- It locks an eye or a nose on to a toy's plush face from behind, for good.
- The stem is hard plastic, Ø4. Measured from the underside of the eye, the plush ends at 1 mm and the barb's shoulder stands at 5.95 mm.
- The barb is Ø5 for 0.8 mm, then tapers to Ø3.6 at its end.
- It is pushed on by hand tool, once, and never taken off.
- Safety: a 90 N pull on the eye must not free it. The plush must not slip over it.
- Behind it lies only soft filling.
- Three a toy, 300,000 a year.

The washer must let a 5 mm barb through once and then hold 90 N. I make it an acetal moulding, tough and springy: a 12 mm flange against the plush, and behind it a cone that narrows to 4.1 mm.

Three crossed slots, 0.7 mm wide, cut the cone into six tongues. The barb enters at the wide end, spreads them and lets them close behind its shoulder. Because they lean in, a pull on the eye presses their tips on the barb and closes them on the stem. The slots reach 8 mm across, so the flange keeps an unbroken ring outside them.

The tips bear on about 4.5 mm² of the shoulder: 90 / 4.5 = 20 MPa, which both plastics can take. The washer is 5 mm long in a gap of 4.95, so the flange pinches the plush by about 0.1 mm and still leaves the tongues 0.05 mm to snap in.

The part in build123d (millimetres):

```python
"""Safety washer. A flange behind the plush, and a cone of six tongues that spring over the barb.

z = 0 is at the tongues' tips, 5.9 mm behind the underside of the eye, and z runs toward the eye.
"""

import math
from build123d import *

STEM_D = 4
BARB_LAND = 0.8
WASHER_D = 12
WASHER_T = 5


def peg(at, d, z0, z1, draft=0):
    """A round boss or hole that is d across at z0. It narrows toward z1 by draft degrees a side, or widens if draft is negative."""
    high, base = abs(z1 - z0), Plane((at[0], at[1], z0), x_dir=(1, 0, 0), z_dir=(0, 0, z1 - z0))
    if not draft:
        return Solid.make_cylinder(d / 2, high, base)
    return Solid.make_cone(d / 2, d / 2 - high * math.tan(math.radians(draft)), high, base)


def cut(*solids):
    for solid in solids:
        add(solid, mode=Mode.SUBTRACT)


O = (0, 0)


def washer_funnel():
    return peg(O, STEM_D + 0.1, 0, BARB_LAND) + peg(O, STEM_D + 0.1, BARB_LAND, WASHER_T, -12)


with BuildPart() as washer:
    add(peg(O, WASHER_D, WASHER_T - 1.5, WASHER_T))
    add(peg(O, STEM_D + 1.7, 0, WASHER_T, -12))
    cut(washer_funnel())
    with BuildSketch():
        for turn in (0, 60, 120):
            SlotOverall(STEM_D + 4, 0.7, rotation=turn)
    extrude(amount=WASHER_T, mode=Mode.SUBTRACT)

result = washer.part
```
